When the dust bin of a robot vacuum slides home, its flat front face stops 3 mm from a wall. This part seals that gap. It is stuck to the wall, and the bin comes and goes at right angles to it.

Heights are from the floor, widths from the middle. Dirty air enters the bin through an opening 110 mm wide, from 22 to 33 mm up. Clean air leaves through another, 110 wide, from 49 to 55.5 mm up. The bin's face also has a leaking seam: along 36.5 mm up, and from there upward at 64 mm to each side. Dirty air must not reach the clean opening by that seam.

Suction reaches 2,000 Pa. The seal may push the bin back with no more than 9 N, since a hand latch holds it. 100,000 a year.

Force decides the shape. Soft foam squeezed by a third presses with about 3.5 kPa, more than the 2 kPa of suction, so I take 4.5 mm foam for the 3 mm gap. At that pressure 9 N allows some 2,570 mm² of contact.

One sheet carries all the sealing lines, so none can be misplaced against another. Narrow lands, mostly 3 to 5 mm wide, surround both openings, and a band covers the seam below and at the sides. Between the seam and the clean opening nothing needs sealing, so a window of 124 by 7.8 mm is cut out there. It saves 967 mm², or 3.4 N. What remains is about 2,170 mm², a push of 7.6 N; with the window filled it would be 11 N.

The outline is flat with square edges, so a steel-rule die cuts it from adhesive-backed sheet.

The model, in FreeCAD:

```python
"""Bin gasket. Narrow lands seal the dirty opening (THROAT), the clean opening (MOUTH) and the seam in the bin's face.
Drawn flat: x is the width from the middle, y the height from the floor, and z runs from the wall toward the bin."""

import FreeCAD as App
import Part
from FreeCAD import Vector

THIN_WALL = 1.5
BULKHEAD_Y, MOUTH_X, THROAT_Z, MOUTH_Z = -62, 55, (22, 33), (49, 55.5)
BIN_GASKET = (4.5, 3)
BIN_Y = BULKHEAD_Y - BIN_GASKET[1]
FILTER_WELL = (64, BIN_Y - 56)
FILTER_Z = 38


def oblong(x0, x1, y0, y1, radius):
    box = Part.makeBox(x1 - x0, y1 - y0, BIN_GASKET[0], Vector(x0, y0, 0))
    corners = [e for e in box.Edges if e.BoundBox.ZLength > BIN_GASKET[0] / 2]
    return box.makeFillet(radius, corners)


seam_x, seam_z = FILTER_WELL[0], FILTER_Z - THIN_WALL
gasket = oblong(-MOUTH_X - 3.5, MOUTH_X + 3.5, THROAT_Z[0] - 3.5, seam_z, 3)
gasket = gasket.fuse(oblong(-seam_x - 2.5, seam_x + 2.5, THROAT_Z[1], MOUTH_Z[1] + 2.8, 2)).removeSplitter()
gasket = gasket.cut(oblong(2 - seam_x, seam_x - 2, seam_z + 1.2, MOUTH_Z[0] - 3.5, 2))
for window in (THROAT_Z, MOUTH_Z):
    gasket = gasket.cut(oblong(-MOUTH_X, MOUTH_X, *window, 2))

result = gasket.removeSplitter()
Part.show(result)
```
